Each fixed wheel axle of a tracked robot runs in a housing that bolts to the hull's side. Datum: the side plate's outer face, positive outward, on the axle's line.

The plate is 6.35 mm thick, with a 50.3 mm hole and four M5 threads on a 68 mm circle at 45°. The axle fixes these places: two ball bearings, 20 x 42 x 12, at -15 to -3 and at 7 to 19, and a shaft seal, 25 x 42 x 7, from 19 to 26. Inside, a sprocket's hub turns against the inner bearing's inner ring. Outside, the wheel's hub begins at 41.

A hard landing puts 1,100 N on the wheel, 45 mm outside the plate. Mud and water must stay out of the hull. We need 320 a year.

The wheel overhangs both bearings, whose middles lie 22 mm apart. A load of 1,100 N puts 1,100 x 54 / 22 = 2.7 kN on the outer one and 1.6 kN on the inner. The housing must therefore hold both seats truly in line, in one piece.

Everything is round, so it is turned from 6061 and anodised. A 50 mm body passes the plate's hole and leaves 4 mm of wall round the bearings. An 82 x 6 mm flange lies on the plate and gives a band 16 mm wide for sealant. The landing tips it with 50 N m. About the flange's upper edge, 65 mm from the lower screws, that is under 400 N a screw.

The seats are bored from both ends against a ring 10 mm wide with a 37 mm bore, which parts the outer rings. The outer seat is 19 mm deep, so bearing and seal share one diameter.

The part in CadQuery (millimetres):

```python
"""Axle carrier. Z runs outward along the axle; the side plate's outer face, the brief's datum, lies at z = 135 (HULL_Y)."""

import cadquery as cq

LEAD_IN = 0.5  # chamfer on seats and shaft ends
BEARING_FIT = 0.01  # k5 journals are so much larger, N7 housings smaller
CLEAR = {2: 2.4, 2.5: 2.9, 3: 3.4, 4: 4.5, 5: 5.5, 6: 6.6, 8: 9, 10: 11, 12: 12.5}  # clearance holes: ISO 273 medium, but for M12, which is closer
HULL_Y = 135
AXLE_BEARING, AXLE_SEAL, AXLE_BEARINGS = (20, 42, 12), (25, 42, 7), (120, 142)  # 6004
AXLE_COLLAR = AXLE_BEARINGS[1] + AXLE_BEARING[2]
CARRIER_D, CARRIER_FLANGE, CARRIER_FLANGE_T, CARRIER_CIRCLE = 50, 82, 6, 68


def housing_of(bearing):
    return bearing[1] - BEARING_FIT


def axle_seats(body):
    """For both bearings and the seal of one axle."""
    seat_d, end = housing_of(AXLE_BEARING), AXLE_COLLAR + AXLE_SEAL[2]
    return (
        body
        .faces("<Z").workplane(origin=(0, 0, 0)).hole(seat_d, AXLE_BEARING[2])
        .faces(">Z").workplane(origin=(0, 0, 0)).hole(seat_d, end - AXLE_BEARINGS[1])
        .faces(">Z").workplane(origin=(0, 0, 0)).hole(seat_d - 5)
        .faces("<Z or >Z").edges(cq.selectors.RadiusNthSelector(0)).chamfer(LEAD_IN)
    )


start, flange, end = AXLE_BEARINGS[0], HULL_Y + CARRIER_FLANGE_T, AXLE_COLLAR + AXLE_SEAL[2]
flange_disc = (
    cq.Workplane("XY", origin=(0, 0, HULL_Y))
    .circle(CARRIER_FLANGE / 2).extrude(CARRIER_FLANGE_T)
    .faces(">Z").edges().chamfer(1)
)
carrier = (
    cq.Workplane("XY", origin=(0, 0, start))
    .circle(CARRIER_D / 2).extrude(end - start)
    .faces("<Z or >Z").edges().chamfer(1)
    .union(flange_disc)
)
carrier = axle_seats(carrier)
bolt_holes = (
    cq.Workplane("XY", origin=(0, 0, HULL_Y))
    .polarArray(CARRIER_CIRCLE / 2, 45, 360, 4)
    .circle(CLEAR[5] / 2).extrude(flange - HULL_Y)
)
carrier = carrier.cut(bolt_holes)

result = carrier
```
